- Carries a benchtop measuring instrument and ties its units together. Datum: middle of the front edge, x to the right, y to the back.
- Case: acrylic walls 6 thick, outline 560 × 310, from y = 110 to y = 420.
- Test block: footprint 235 × 218, from y = 0, centred on x = 0. It has M5 threads in its underside at (±80, 22) and (±80, 196).
- Water tank: 472 × 126, centred at (−36, 313), standing loose between acrylic pegs.
- Load: about 13 kg of instrument and 3.4 kg of water. One person also carries it, without the water, by its left and right edges. It lies on a flat counter, so nothing may stand out below.
- The owner may want to screw it to the counter, from outside the case.
- Counter space: 650 × 500. Indoors, with the odd splash of water.
- Three a year.

Carried with all 13 kg in its middle, the bare plate would see 128 × 560 / 4 on 450 × 5² / 6, or 9.6 MPa, which acrylic stands. It is routed from 5 mm acrylic sheet, to which acrylic case walls and pegs can be cemented.

At 560 × 450 it is as wide as the case. It leaves a 110 mm apron in front and a 30 mm ledge behind. Four 5 mm holes at x = ±252, y = 30 and 435 lie in these strips, where a screwdriver reaches them with the case closed.

The test block is held from below by M5 button-head screws. Their heads are 2.75 high, so each hole has a counterbore 10 wide and 2.9 deep. That keeps the heads off the counter and leaves 2.1 mm of sheet under them. The holes are 5.5 mm, to take up small errors between plate and block.

CAD program (OpenSCAD, mm):

```openscad
// Base.

$fn = 96;

BASE_W = 560;
BASE_D = 450;
BASE_T = 5;
BENCH_HOLE_D = 5;
BENCH_HOLES = [for (x = [-252, 252], y = [30, 435]) [x, y]];
BASE_SCREWS = [for (x = [-80, 80], y = [22, 196]) [x, y]];
CLEAR = 5.5;
COUNTERBORE = [10, 2.9];  // M5 for a button head
eps = 0.01;

module hole(d) {
    translate([0, 0, -eps])
        cylinder(d = d, h = BASE_T + 2 * eps);
}

// Screw hole with its head recessed in the underside
module counterbored() {
    hole(CLEAR);
    translate([0, 0, -eps])
        cylinder(d = COUNTERBORE[0], h = COUNTERBORE[1] + eps);
}

module base() {
    difference() {
        translate([-BASE_W / 2, 0, 0])
            cube([BASE_W, BASE_D, BASE_T]);
        for (p = BASE_SCREWS)
            translate(p) counterbored();
        for (p = BENCH_HOLES)
            translate(p) hole(BENCH_HOLE_D);
    }
}

base();
```
